An upright shaft in a toy's gearbox takes power from below and passes it to two displays. Please design the shaft only.

Zero is the underside of the lower bush's flange; up is positive.

- Bushes: 2.15 bore; the upper one's flange ends at 28.25.
- Pressed on, acetal with 1.97 bores: a crown at −19.7 to −9.2 (the input), another at 1.65 to 12.1, a pinion at 28.3 to 34.1.
- A cross pinion turns below, its teeth reaching up to −19.8.
- An E-clip, 0.4 thick for a 1.6 groove, bears up against the lower flange. End play 0.05 each way.

It runs at 156 rpm in grease. If a display jams, the motor can put 104 mN m through it. 60,000 a year.

The bores ask for 2 mm wire. C10C, straightened and cut to length, suits a part this simple in this number. The chamfers and the groove are turned, since a header can't form a groove in mid-shaft; the knurls are rolled, and zinc plating protects it all.

The clip's groove lies between the input crown and everything above, so all the torque passes through its 1.6 mm core. At a jam that is 16 × 104/(π × 1.6³) = 129 MPa, which the steel stands.

The hubs are the weaker link. On a smooth shaft the pinion's press fit, about 20 MPa in acetal, holds 0.1 × 20 × π × 2² × 5.5/2 = 69 mN m in grease, and less as the acetal creeps, so it slips before the 104 of a jam. The shaft therefore has fine straight knurls, 2.05 over the crests, at −18.3 to −13.1, 5.9 to 11.9 and 29.2 to 33.7; they bite into the three hubs and still pass the bushes. Each has 20 crests, which reach 0.04 past the hub's bore. If they bite only half of that, the pinion's knurl, the shortest, takes a jam on 20 × 0.02 × 4.5 = 1.8 mm² at a radius of 1 mm. That is 104/1.8 = 58 MPa, and acetal yields at about 65. One end's knurl has to pass through the middle crown on its way in, so all three are rolled in one pass with their crests in line, and the middle knurl follows in the same grooves.

The groove is 0.45 wide for the 0.4 clip and ends 0.01 under the flange. Its lower wall, which lifts the clip, lies 0.46 under the flange, so the shaft can rise 0.06 as drawn. Pressing the pinion home on a 0.1 shim, with the clip held against its flange, gives the 0.05 each way asked for.

The shaft is 53.4 long. Its lower end stays 0.7 mm above the cross pinion's teeth, and its top stands 0.2 out of the upper pinion. Both ends have 0.25 chamfers to enter the pressed hubs.

The model, in build123d:

```python
"""Lay shaft. z = 0 is its lower end, 19.09 below the brief's zero."""

from math import sqrt
from build123d import *

CUT = Mode.SUBTRACT
RUN = 0.1  # play of a shaft in its hole, on the diameter
BUSH_GRIP = 0.08
KNURL_RISE, KNURL_DEPTH, KNURL_GROOVES = 0.025, 0.09, 20  # rolling 90 degree grooves, this deep from the crests, raises the crests above the wire
TORSO_H = 120
LEG_X = 28.5
HEAD_GEAR_Y = 11.5
AXLE_D = 2.5
M = 0.5
SHAFT_D = 2
ROD_D = 3
SPINDLE_D = 2.5
PINION_TEETH = 10
WHEEL_TEETH = 40
CRANK_TEETH = 45
SHEET = 0.8
FRAME_X = 23.5
FLANGE = 0.8
MOTOR_Z = 50.3
MOTOR_L = 25
CROSS_HEAD_X = FRAME_X + FLANGE + 0.02
DECKS = (MOTOR_Z - SHEET, MOTOR_Z + MOTOR_L + 0.05)
WHEEL_CENTRES, CRANK_CENTRES = M * (PINION_TEETH + WHEEL_TEETH) / 2, M * (PINION_TEETH + CRANK_TEETH) / 2
LAY_Y = -WHEEL_CENTRES
CRANK = (-4, 15)  # y and z of the crank's shaft; SECOND is the cross pinion's
SECOND = (LAY_Y, CRANK[1] + sqrt(CRANK_CENTRES**2 - (CRANK[0] - LAY_Y) ** 2))
LAY_FLOAT = 0.05  # each way, between clip and pinion; hubs that set an end play are pressed home on a shim
CRANK_X = FRAME_X + FLANGE + 0.25
CRANK_SEAT = 2.15
SQUARE = 2.25
SQUARE_L = 4.6
LAY_SPAN, SUN_SPAN, SPINDLE_SPAN = (SECOND[1] + 3.8, 83), (-35.7, -16.4), (73.5, TORSO_H + 22)
LEVER_SHEET = 0.8
SOLE_X = 9.8
SOLE_SHEET = 0.6
ARM_X = 61.5
ARM_SHAFT_D = 4
ARM_SEAT = 20.5
CLIP_X, CRANKSHAFT_X, ARM_SHAFT_X = LEG_X + LEVER_SHEET / 2 + 0.15, CRANK_X + CRANK_SEAT, (20.6, ARM_X - ARM_SEAT)
GROOVE, SHAFT_GROOVE, ARM_GROOVE, CLIP_T = 2.4, 1.6, 3.2, 0.4  # grooves of the 1/8 inch, JIS 1.5 and DIN 6799 3.2 E-clips
CROSS_CLIP_X, FOOT_CLIP_X, LAY_CLIP_Z = FRAME_X + FLANGE + 0.3, SOLE_X + 0.3, DECKS[0] - FLANGE - LAY_FLOAT - CLIP_T
WIRES = {
    "cross_shaft": dict(d=SHAFT_D, length=2 * CROSS_CLIP_X + 1.5, head=(3.6, 0.8), grooves=[(SHAFT_GROOVE, CROSS_HEAD_X + CROSS_CLIP_X - 0.05, 0.5)], knurls=[(9.5, 16.5)]),
    "lay_shaft": dict(d=SHAFT_D, length=LAY_SPAN[1] - LAY_SPAN[0], grooves=[(SHAFT_GROOVE, LAY_CLIP_Z - 0.01 - LAY_SPAN[0], 0.45)], knurls=[(0.8, 6), (25, 31), (48.3, 52.8)]),
    "sun_shaft": dict(d=SHAFT_D, length=SUN_SPAN[1] - SUN_SPAN[0], knurls=[(1.2, 5.5), (14, 18.5)]),
    "head_spindle": dict(d=SPINDLE_D, length=SPINDLE_SPAN[1] - SPINDLE_SPAN[0], knurls=[(5.5, 10.5), (62, 68)]),
    "head_axle": dict(d=AXLE_D, length=2 * HEAD_GEAR_Y + 5.4, knurls=[(0.5, 4), (21.2, 27.9)]),
    "crankshaft": dict(d=ROD_D, length=2 * CRANKSHAFT_X, knurls=[(25, 31.5)], squares=True),
    "hip_rod": dict(d=ROD_D, length=2 * CLIP_X + 4, grooves=[(GROOVE, 1.5, 0.5), (GROOVE, 2 * CLIP_X + 2, 0.5)]),
    "arm_shaft": dict(d=ARM_SHAFT_D, length=ARM_SHAFT_X[1] - ARM_SHAFT_X[0], head=(6.4, 1.2), grooves=[(ARM_GROOVE, ARM_SHAFT_X[1] - FRAME_X + SHEET + 0.1, 0.65)], knurls=[(1, 9)]),
    "foot_pin": dict(d=ROD_D, length=2 * SOLE_X + 2.2, head=(5, 0.8), neck=(ROD_D + RUN + BUSH_GRIP, SOLE_SHEET), grooves=[(GROOVE, SOLE_X + FOOT_CLIP_X, 0.5)]),
}


def wire_profile(d, length, head=None, neck=None, **_):
    """(radius, z) from the axis round to the axis; z = 0 is under the head."""
    r, c = d / 2, 0.25
    start = [(0, -head[1]), (head[0] / 2 - c, -head[1]), (head[0] / 2, c - head[1]), (head[0] / 2, 0), (r, 0)] if head else [(0, 0), (r - c, 0), (r, c)]
    if neck:
        start[-1:] = [(neck[0] / 2, 0), (neck[0] / 2, neck[1]), (r, neck[1] + 0.15)]
    return start + [(r, length - c), (r - c, length), (0, length)]


name = "lay_shaft"

sizes = WIRES[name]
with BuildPart() as wire:
    with BuildSketch(Plane.XZ):
        Polygon(*wire_profile(**sizes), align=None)
        for d, z, width in sizes.get("grooves", []):
            with Locations((d / 2, z)):
                Rectangle(1, width, align=Align.MIN, mode=CUT)
    revolve(axis=Axis.Z)
    # Straight knurls, with their crests in line from one to the next
    for start, end in sizes.get("knurls", []):
        crest = sizes["d"] / 2 + KNURL_RISE
        with BuildSketch(Plane.XY.offset(start)):
            Circle(crest)
        extrude(amount=end - start)
        with BuildSketch(Plane.XY.offset(start)):
            with PolarLocations(crest, KNURL_GROOVES, 180 / KNURL_GROOVES):
                Rectangle(sqrt(2) * KNURL_DEPTH, sqrt(2) * KNURL_DEPTH, rotation=45)
        extrude(amount=end - start, mode=CUT)
    if sizes.get("squares"):
        for z in (0, sizes["length"] - SQUARE_L):
            with BuildSketch(Plane.XY.offset(z)):
                Circle(sizes["d"])
                Rectangle(SQUARE, SQUARE, mode=CUT)
            extrude(amount=SQUARE_L, mode=CUT)

result = wire.part
```
